The cover of a robot's wrist joint is taken off now and then for service, and its seam must keep out dust and splashes to IP54 each time it goes back. The seam is the end of a round housing, 43 mm in outer and 40 mm in inner radius, cut by a plane that rises 39 mm across its 86 mm diameter; the cover holds a 1.3 mm gap over it, and its own thin skirt closes the outer 0.8 mm. Boards and plates of 39 mm radius stand inside, light screws pull the cover down, and 3,000 seals are needed a year.

Light screws and a plastic cover can't squeeze solid rubber evenly, so the seal is closed-cell EPDM foam. At 2 mm thick it is pressed to 1.3 mm, two thirds of its height.

The seam slants, but it lies in one plane, so a flat ring will do and can be die cut from sheet. A round barrel cut at this slant is an ellipse, longer by 1 / cos 24.4° = 1.098. The outside is therefore 90.9 × 82.7 mm and the inside 86.1 × 78.4 mm.

Seen along the barrel its foot covers radius 39.2 to 41.4 mm. The ring stands square to the slanted seam, so its top lies 2 × sin 24.4° = 0.8 mm nearer the low end and reaches radius 42.2 mm there. The skirt, 42.4 mm in inner radius at that end, comes straight down past it with 0.2 mm to spare. A foot as wide as 42.2 mm would bring the top out to 43.0 mm, and the skirt would come down on the foam and pinch it. The outer edge is drawn in by the same 0.8 mm all round, so the ring fits either way round. The foot leaves 0.2 mm to the plates; higher up the lean uses that up, and the foam may touch a board's edge, which does no harm. The ring overhangs the housing's wall by 0.8 mm, so 1.4 mm of its 2.2 mm width seals. At the high end the top leans inward, to radius 40.6 mm, and the cover's wall, 39.4 mm in inner radius there, meets only 1.2 mm of it. The foam is self-adhesive and stays on the housing when the cover comes off.

CAD program (CadQuery, mm):

```python
"""Small gasket."""

import cadquery as cq

SKIRT_T = 0.8
GASKET_T = 2
GASKET_W = 3  # less the lean of the ring's top


class Joint:
    """Sizes of one joint size. z runs from the output toward the cap; the side port crosses at z = 0 and points along +x."""

    def __init__(j, name):
        def pick(large, small):
            return large if name == "Large" else small

        j.r = pick(59, 43)
        j.rim = pick((2, 62), (7, 46))  # the trim's lower edge, opposite the port and over it


SMALL = Joint("Small")


def slant(j, edge):
    """The plane of a trim's edge, which rises toward the port."""
    low, high = edge
    return cq.Plane(origin=(0, 0, (low + high) / 2), xDir=(2 * j.r, 0, high - low), normal=(low - high, 0, 2 * j.r))


def gasket_axes(j):
    """Half axes of the outer and the inner edge. The ring's top leans toward the low end, so the outer edge is drawn in by that much to clear the skirt."""
    stretch = 1 / slant(j, j.rim).zDir.z
    lean = -GASKET_T * slant(j, j.rim).zDir.x
    return [(r * stretch, r) for r in (j.r - SKIRT_T - lean, j.r - SKIRT_T - GASKET_W)]


j = SMALL

outer, inner = gasket_axes(j)
result = cq.Workplane("XY").ellipse(*outer).ellipse(*inner).extrude(GASKET_T)
```
